The lower end of a gripper's air cylinder has to be closed, and opened again for service. Heights are from the wrist face that the gripper is bolted to; nothing may stand below it. Sizes in mm.

- Mouth of the body: 55.6 bore, ending at 6.1 in a 45° cone.
- Retaining ring: 57.4 outside, 50.4 inside, 1.1 thick, lying at 1.6 to 2.7. The closure must be free to move in about 0.2 while the ring is wound in.
- Seal: O-ring 53 × 1.5.
- Piston: it comes down onto this part with up to 1,320 N. Its hub, 28 across, stops at 4.2 and widens at 45° to a rim whose underside is at 6.8.
- Piston screw: a 9.5 wide head reaches down to 2.25.
- Pressure: 6.9 bar, from 1.4 upward; air enters just above this part, at the wall.
- Yearly need: 600.

Air pushes the cap outward with 0.69 × π/4 × 55.6² = 1,675 N, and the retaining ring carries it. So the cap needs no thread or screws: it is a plain round part, turned from 6061-T6 bar in two chuckings and hard anodised.

Its rim is 55.45 mm across and rests on the ring. A 48 mm boss passes through the ring and ends 0.7 mm inside the wrist face. The O-ring sits in a groove 53.2 mm across, squeezed by 20%.

The inner face lies at 6.3 mm, 0.5 mm below the piston's rim, so air can spread under it. A dish 2.1 mm deep takes the hub, and its floor is the piston's stop. A recess in the middle clears the screw head by 0.25 mm. The floor is 3.5 mm thick but only 1.3 mm under the recess, the spot to watch in a pressure test.

CAD program (build123d, mm):

```python
"""Cap. Heights are from the body's base."""

from build123d import *

CAP_PLAY = 0.15
LEAD_IN = 0.3
EDGE = 0.2
MOUTH_D, SEAT_Z = 55.6, 6.3  # the cap's bore, and the cap's inner face when it lies on the ring
RING_Z = 1.6
RING_T = 1.1
BOSS_D, BOSS_Z = 48, 0.7
CAP_D = MOUTH_D - CAP_PLAY
CAP_Z = RING_Z + RING_T
CAP_GROOVE_D = 53.2
CAP_GROOVE_W = 2
DISH_D, DISH = 29.5, 2.1  # takes the piston's hub, and stops it when the jaws are closed
CAP_RECESS_D, CAP_RECESS = 11, 2.2  # room for the piston screw's head
PISTON_Z = SEAT_Z - DISH

r, boss, dish, recess = CAP_D / 2, BOSS_D / 2, DISH_D / 2, CAP_RECESS_D / 2
with BuildPart() as cap:
    with BuildSketch(Plane.XZ):
        Polygon((0, BOSS_Z), (boss - EDGE, BOSS_Z), (boss, BOSS_Z + EDGE), (boss, CAP_Z), (r, CAP_Z), (r, SEAT_Z - LEAD_IN),
                (r - LEAD_IN, SEAT_Z), (dish + DISH, SEAT_Z), (dish, PISTON_Z), (recess, PISTON_Z),
                (recess, PISTON_Z - CAP_RECESS), (0, PISTON_Z - CAP_RECESS), align=None)
        with Locations((CAP_GROOVE_D / 2, (CAP_Z + SEAT_Z) / 2)):
            Rectangle(r, CAP_GROOVE_W, align=(Align.MIN, Align.CENTER), mode=Mode.SUBTRACT)
    revolve(axis=Axis.Z)

result = cap.part
```
